- Backs the rubber floor of a hand pump's plunger from below, and supports the rubber wall that rolls down around it under 51 kPa of vacuum.
- Datum: the face against the rubber, on the rod's axis.
- Rod: 3/8-16 thread through the middle, with a 19 mm washer and a nut below.
- Rubber floor: an 8 mm peg 25 mm off the axis, and a sealing ring at 43 mm radius. On the side opposite the peg, at 26.5 mm, sits a valve cap with a 26 mm brim and a 20 mm hollow.
- Rubber wall: 2 mm thick. Its outer run has its centre line 62 mm from the axis, and it must not fold tighter than 4 mm on its centre line.
- Stops: two fixed ledges, 12 mm wide, from 44 mm radius outwards. They must meet this part 22 mm below the datum, with 1,900 N in all.
- Stands in silty water. 1,000 a year.

The wall sets the diameter: 62 mm less an 8 mm fold and half the rubber's thickness leaves 53 mm, so the plate is 106 mm across. A shallow cup, mouth down, gives the wall a skirt to roll on, and its rim reaches the ledges at 22 mm.

It is spun from 3 mm stainless steel 304, which stands the water and needs only a mandrel. The 9 mm outer corner suits spinning and bends the rubber gently. The rim's outer edge is rounded by 1.5 mm, as the wall passes over it.

The holes are 10 mm for the rod, 8 mm for the peg and 20 mm for the port. The flat metal round the port is the valve's seat, 3 mm wide under the brim.

The ledges' load is the hard case: I estimate about 210 MPa against a yield of 215, so this has to be tested.

The model, in FreeCAD:

```python
"""Lower plate, drawn upside down: z = 0 is the face against the rubber, and the rim is at z = 22."""

import FreeCAD as App
import Part
from FreeCAD import Vector

PEG_X = -25
PEG_D = 8
FLAPPER_X = 26.5
PORT_D = 20
PLATE_D, PLATE_H, PLATE_T, PLATE_R, PLATE_RIM_R, PLATE_HOLE = 106, 22, 3, 9, 1.5, 10


def fillet_at(shape, z, radius):
    edges = [e for e in shape.Edges if abs(e.CenterOfMass.z - z) < 1e-4]
    return shape.makeFillet(radius, edges)


def hole(x, diameter):
    return Part.makeCylinder(diameter / 2, PLATE_H, Vector(x, 0, 0))


def plate_cup():
    body = Part.makeCylinder(PLATE_D / 2, PLATE_H)
    body = fillet_at(body, 0, PLATE_R)
    body = fillet_at(body, PLATE_H, PLATE_RIM_R)

    # the cavity runs out past the rim
    cavity = Part.makeCylinder(PLATE_D / 2 - PLATE_T, PLATE_H, Vector(0, 0, PLATE_T))
    cavity = fillet_at(cavity, PLATE_T, PLATE_R - PLATE_T)

    return body.cut(cavity).cut(hole(0, PLATE_HOLE)).cut(hole(PEG_X, PEG_D))


plate = plate_cup().cut(hole(FLAPPER_X, PORT_D))

result = plate
Part.show(result)
```
